Inside a flooded ball dropper a slider takes one 25 mm steel ball from under a magazine to a drop hole, while the next ball waits above. One slider is needed a year. Sizes are from the magazine's axis, x toward the air cylinder, in mm.
- Channel: x -47 to 40, 32 wide, 25.5 high, corners of 5.5 radius, flat floor. Its end walls are the stops.
- Drop hole in the floor at x -30.
- Piston rod: 4 diameter, 12.5 above the floor, entering from the +x end. At rest its tip is at x 27.
- Two M4 nuts, 7 across flats and 6.4 thick together, are locked on the tip. The slider must hook onto them without tools.
- Force: 55 N pushing, 46 N pulling back.
- No grease.

A 30 mm stroke in an 87 mm channel leaves 57 mm for the slider. It is milled from acetal, 31.6 mm wide for 0.2 mm of play each side, with 6 mm corners that stay clear of the channel's.

The pocket is a 26 mm through hole, so the ball rolls on the floor until it meets the drop hole. At 24.8 mm high the slider stays just below the ball's top. The waiting ball dips about 1.4 mm at the pocket's rim and is pushed back up.

A T-slot, open at the top, slips up over the two nuts: 6.8 mm long for 6.4 mm of nut, with a 4.6 mm neck for the rod. The return pull bears on about 10 mm² of shoulder, 4.6 MPa, which acetal stands.

At full stroke that slot lies under the waiting ball, which sinks about 0.5 mm into it. The ball weighs 0.6 N, so the return stroke lifts it out easily.

The model, in FreeCAD:

```python
"""Shuttle."""

import FreeCAD as App
import Part
from FreeCAD import Vector

LEAD_IN = 0.5
STROKE = 30
DROPPER_WALLS = (6, 16)
CHANNEL_W = 32
MARKER_BORE = 26
SHUTTLE_X, SHUTTLE_W, SHUTTLE_H, SHUTTLE_R = (-17, 40), CHANNEL_W - 0.4, 24.8, 6
CHANNEL_X = (SHUTTLE_X[0] - STROKE, SHUTTLE_X[1])
DROPPER_X = (CHANNEL_X[0] - DROPPER_WALLS[0], CHANNEL_X[1] + DROPPER_WALLS[1])
ROD_END = (17, 29)
ROD_NUT, SLOT_PLAY, SLOT_W, SLOT_NECK, SLOT_R, SLOT_FLOOR = 3.2, 0.2, 13, 4.6, 2.2, 7.5
ROD_TIP_X = DROPPER_X[1] - ROD_END[1]
SLOT_X = (ROD_TIP_X - SLOT_PLAY, ROD_TIP_X + 2 * ROD_NUT + SLOT_PLAY)


def rounded_box(x, w, r, z):
    """Box over the x range, centred on y, with rounded upright edges."""
    box = Part.makeBox(x[1] - x[0], w, SHUTTLE_H, Vector(x[0], -w / 2, z))
    upright = [e for e in box.Edges if abs(e.tangentAt(e.FirstParameter).z) > 0.9]
    return box.makeFillet(r, upright)


def make_shuttle():
    body = rounded_box(SHUTTLE_X, SHUTTLE_W, SHUTTLE_R, 0)
    body = body.cut(Part.makeCylinder(MARKER_BORE / 2, SHUTTLE_H + 2, Vector(0, 0, -1)))
    top = [e for e in body.Edges if e.CenterOfMass.z > SHUTTLE_H - 0.01]
    body = body.makeChamfer(LEAD_IN, top)

    slot = rounded_box(SLOT_X, SLOT_W, SLOT_R, SLOT_FLOOR)
    # the neck starts inside the slot and runs out past the end face
    neck_x = sum(SLOT_X) / 2
    neck = Part.makeBox(SHUTTLE_X[1] + 1 - neck_x, SLOT_NECK, SHUTTLE_H,
                        Vector(neck_x, -SLOT_NECK / 2, SLOT_FLOOR))
    return body.cut(slot.fuse(neck).removeSplitter()).removeSplitter()


result = make_shuttle()
Part.show(result)
```
